Behind the knife of a slicing machine, the motor's lead ends in a plug, so that the knife unit can be changed. A panel socket has to be held there.

- Socket: M12 thread, fitted from below, with a 16 mm flange underneath and a 14 mm hexagon nut on top. It suits a panel 3 mm thick.
- Its axis stands at right angles to the knife's, 11 mm from a 3 mm stainless side wall and 9 mm from a stainless cross plate at right angles to that wall.
- The panel's top lies 3 mm above the knife's axis.
- A round body, 52 mm in diameter, slides along that axis. Its surface comes within 22 mm of the side wall.
- The side wall has a tapped M3 hole for a cover screw. Its centre is 2 mm above the panel's top, and 8 mm from the socket's axis on the side away from the cross plate.
- Load: a hand pushing or pulling the plug, about 50 N.
- Warm, greasy air under a cover; 200 needed each year.

A flat tab welded to the side wall is enough. 50 N on the plug, 11 mm out, puts 550 N mm on its 18 × 3 mm root, or 20 MPa, so it needs no fold or gusset. The M3 thread's edge is only 0.5 mm above the tab, so the upper weld starts 5 mm in from the end away from the cross plate.

It is laser cut from 304, like its neighbours, and 3 mm thick because the socket clamps that thickness. The 12.3 mm hole lets the M12 thread through with little play.

The tab is 18 mm along the wall, which puts the socket 9 mm from the cross plate and leaves as much on the free side. The nut's corners reach 8.1 mm from the centre, so it bears fully on metal.

From the wall it stands out 21 mm, 1 mm short of the sliding body. There is no room for a wider margin on that side, and none is needed: the hole still has almost 4 mm of metal round it there.

The part in OpenSCAD (millimetres):

```openscad
// Socket tab. The origin is on the socket's axis, at the panel's top: x runs along the knife's axis toward the cross plate, y away from the side wall, z up.

$fn = 96;

PEDESTAL_X = 51;
PEDESTAL_T = 3;
KNIFE_SOCKET_X = -37;

eps = 0.01;

module disc(d, z0, z1) {
    translate([0, 0, z0])
        cylinder(d = d, h = z1 - z0);
}

module oblong(xs, ys) {
    translate([xs[0], ys[0]])
        square([xs[1] - xs[0], ys[1] - ys[0]]);
}

module tab() {
    difference() {
        translate([0, 0, -3])
            linear_extrude(3)
                oblong([-9, 9], [PEDESTAL_T - PEDESTAL_X - KNIFE_SOCKET_X, 10]);
        disc(12.3, -3 - eps, eps);
    }
}

tab();
```
